This cap closes the upper end of a deep-sea camera housing and carries all its fittings. Sea pressure is 60.5 MPa, 68 in test. The 34 kg instrument hangs from it.

Datum: the shoulder on the tube's end, z = 0, up positive.
- Tube: 114 mm outside, bore 88.7 for 29 mm. M5 threads on radius 51, six from 30°. A 4 mm dowel stands up at 60° on the same radius.
- Seals: O-rings size 236 with back-up rings.
- On top: 7/16-20 UNF connectors at (±31, 8) and (±25, -21); G1/4 sensor at (0, -11); M10 eye at (0, 26), 17 mm of thread; three M5 guard posts on radius 52.6, from 0°.
- A 7/16-20 relief valve, placed where you like.
- Below: a disc of 82.6 mm lies flat on the cap, held by M4 screws at (±14, -28) and (±18, 24).

The cap must come off without prying. Five a year.

I turn it from titanium grade 5 bar, spigot and grooves in one chucking so that they run true, then mill the ports.

An 18 mm flange and a 27 mm spigot make one solid plate 45 mm thick. As a plain plate it sees about 1.24 × 60.5 × (44.4/45)² = 73 MPa. The ports' edges see several times that, still well under the 828 MPa yield. A 3 mm round relief softens the corner between spigot and shoulder.

Two grooves, 5.6 wide with an 82.6 mm root, take the seals. The eye's hole is blind, so it can't leak.

The relief valve sits at (0, -34). The disc below would cover its 5 mm bore, so a groove 3 mm deep leads gas out past the disc's edge. The guard posts' threads go on as clear holes down to the tube's end face: with the posts out, three M5 screws jack the cap off.

The model, in build123d:

```python
"""Top cap."""

import math
from typing import NamedTuple
from build123d import *

UNF_7_16 = 11.11
G_1_4 = 13.16
PITCH = {3: 0.5, 4: 0.7, 5: 0.8, 6: 1, 8: 1.25, 10: 1.5, UNF_7_16: 1.27, G_1_4: 1.337}
CLEAR = {3: 3.4, 4: 4.5, 5: 5.5, 6: 6.6, 8: 9}
EDGE = 0.5  # broken edge
TUBE_D = 114
LEAD_L, LEAD_R = 3, 0.8  # 15 degree lead-in of a seal
CAP_BOLT_R, CAP_BOLTS, CAP_BOLT_START = 51, 6, 30
KEY_ANGLE = 60
KEY_SLIP = 4.3
SPIGOT_D, SPIGOT_L = 88.65, 27  # f7 for the tube's 88.7 bore, drawn at its middle size: 88.65 js7
GROOVE_D, GROOVE_W, GROOVE_ZS, GROOVE_R = 82.6, 5.6, (7.5, 17), 0.5
ROOT_R, ROOT_D = 3, 84.2
TOP_T = 18
EYE_AT = (0, 26)  # off the axis, toward the centre of mass
SENSOR_AT = (0, -11)
RELIEF_AT, RELIEF_TAP, RELIEF_BORE = (0, -34), 12, 5
PORTS = {"lights": (-31, 8), "analogue": (-25, -21), "data": (25, -21), "power": (31, 8)}
CHASSIS_BOLTS = [(-14, -28), (14, -28), (-18, 24), (18, 24)]  # they fit one way only
AIR_WAY_W, AIR_WAY_DEPTH = 6.35, 3  # groove that leads gas to the relief valve
POSTS = 3
POST_R = 52.6
JACK_THREAD = 12
EYE_THREAD = 10
UP = (0, 0, 1)
DOWN = (0, 0, -1)
ON = (Align.CENTER, Align.CENTER, Align.MIN)


def circle_of(radius, count, start=0):
    turns = [math.radians(start + k * 360 / count) for k in range(count)]
    return [(radius * math.cos(t), radius * math.sin(t)) for t in turns]


def level(points, z):
    return [(x, y, z) for x, y in points]


class Bore(NamedTuple):
    """A hole from a point on a face, along a direction into the piece."""
    at: tuple
    along: tuple
    d: float
    depth: float
    end: str = "point"  # point, flat or through
    tap: float = 0
    tap_depth: float = 0
    reamed: bool = False
    sink: float = 0


def drilled(points, along, d, depth, end="through", **more):
    return [Bore(p, along, d, depth, end, **more) for p in points]


def tapped(points, along, size, depth, through=0):
    """Threads of that depth, drilled three pitches further, or right through a wall."""
    core = round(size - PITCH[size] + 0.04, 1)
    return drilled(points, along, core, through or round(depth + 3 * PITCH[size], 1), "through" if through else "point", tap=size, tap_depth=depth)


def cut_holes(holes):
    for hole in holes:
        with Locations(Plane(hole.at, z_dir=hole.along)):
            Cylinder(hole.d / 2, hole.depth, align=ON, mode=Mode.SUBTRACT)
            if hole.tap:
                Cylinder(hole.tap / 2, hole.tap_depth, align=ON, mode=Mode.SUBTRACT)
            if hole.sink:
                Cone(hole.sink / 2, hole.d / 2, (hole.sink - hole.d) / 2, align=ON, mode=Mode.SUBTRACT)
            if hole.end == "point":
                with Locations((0, 0, hole.depth)):
                    Cone(hole.d / 2, 0, 0.3 * hole.d, align=ON, mode=Mode.SUBTRACT)


def half_section(points):
    """The outline of a turned piece, as (radius, z); a third number rounds that corner."""
    with BuildSketch(Plane.XZ) as section:
        Polygon(*[p[:2] for p in points], align=None)
        for r, z, rounding in (p for p in points if len(p) == 3):
            fillet(section.vertices().sort_by_distance((r, z, 0))[0], rounding)
    return section.sketch


def cut_grooves(root_d, width, starts, corner=0):
    for z in starts:
        r, rounding = root_d / 2, (corner,) if corner else ()
        revolve(half_section([(r, z, *rounding), (r + 10, z), (r + 10, z + width), (r, z + width, *rounding)]), Axis.Z, mode=Mode.SUBTRACT)


def cut_root_relief(root_d, way):
    """A round groove where a spigot, which points that way along z, meets its shoulder at z = 0."""
    with BuildSketch(Plane.XZ) as groove:
        with Locations((root_d / 2 + 2 * ROOT_R, way * ROOT_R)):
            SlotOverall(4 * ROOT_R, 2 * ROOT_R)
    revolve(groove.sketch, Axis.Z, mode=Mode.SUBTRACT)


def lead_in(d, length):
    return [(d / 2, length - LEAD_L), (d / 2 - LEAD_R, length)]


def spigot(d, length, root_d):
    """From the shoulder at z = 0 to the lead-in at the spigot's end. The root relief is cut out of the slope at its foot, and so runs into the shoulder without a step."""
    return [(root_d / 2 + ROOT_R, 0), (d / 2, EDGE), *lead_in(d, length)]


def cut_air_ways(z, way, start, directions, width=AIR_WAY_W, depth=AIR_WAY_DEPTH):
    """Grooves in the face at z, into the piece along way, that run outward from a radius."""
    with BuildSketch(Plane.XY.offset(z)) as grooves:
        for x, y in directions:
            with PolarLocations(start + TUBE_D / 4, 1, math.degrees(math.atan2(y, x))):
                SlotCenterToCenter(TUBE_D / 2, width)
    extrude(grooves.sketch, depth, dir=way, mode=Mode.SUBTRACT)


CAP_BOLTS_AT = circle_of(CAP_BOLT_R, CAP_BOLTS, CAP_BOLT_START)
KEY_AT = circle_of(CAP_BOLT_R, 1, KEY_ANGLE)
POSTS_AT = circle_of(POST_R, POSTS)
TOP_WALL = TOP_T + SPIGOT_L
TOP_CAP_HOLES = (
    drilled(level(CAP_BOLTS_AT, TOP_T), DOWN, CLEAR[5], TOP_T)
    + drilled(level(KEY_AT, TOP_T), DOWN, KEY_SLIP, TOP_T)
    + tapped(level(POSTS_AT, TOP_T), DOWN, 5, JACK_THREAD, through=JACK_THREAD)  # for the guard's posts, or for jack screws
    + drilled(level(POSTS_AT, 0), UP, CLEAR[5], TOP_T - JACK_THREAD, "point")
    + tapped(level(PORTS.values(), TOP_T), DOWN, UNF_7_16, 16, through=TOP_WALL)  # 7/16-20 UNF connector ports
    + tapped(level([SENSOR_AT], TOP_T), DOWN, G_1_4, 15, through=TOP_WALL)  # G1/4 pressure port
    + tapped(level([EYE_AT], TOP_T), DOWN, EYE_THREAD, 19.5)
    + tapped(level([RELIEF_AT], TOP_T), DOWN, UNF_7_16, RELIEF_TAP)  # 7/16-20 UNF port of the relief valve
    + drilled(level([RELIEF_AT], TOP_T), DOWN, RELIEF_BORE, TOP_WALL)
    + tapped(level(CHASSIS_BOLTS, -SPIGOT_L), UP, 4, 10))

r = TUBE_D / 2
flange = [(0, TOP_T), (r - 2 * EDGE, TOP_T), (r, TOP_T - 2 * EDGE), (r, EDGE), (r - EDGE, 0)]
with BuildPart() as cap:
    revolve(half_section(flange + [(x, -z) for x, z in spigot(SPIGOT_D, SPIGOT_L, ROOT_D)] + [(0, -SPIGOT_L)]), Axis.Z)
    cut_root_relief(ROOT_D, -1)
    cut_grooves(GROOVE_D, GROOVE_W, [-z - GROOVE_W for z in GROOVE_ZS], GROOVE_R)
    cut_air_ways(-SPIGOT_L, UP, math.hypot(*RELIEF_AT), [RELIEF_AT])
    cut_holes(TOP_CAP_HOLES)

result = cap.part
```
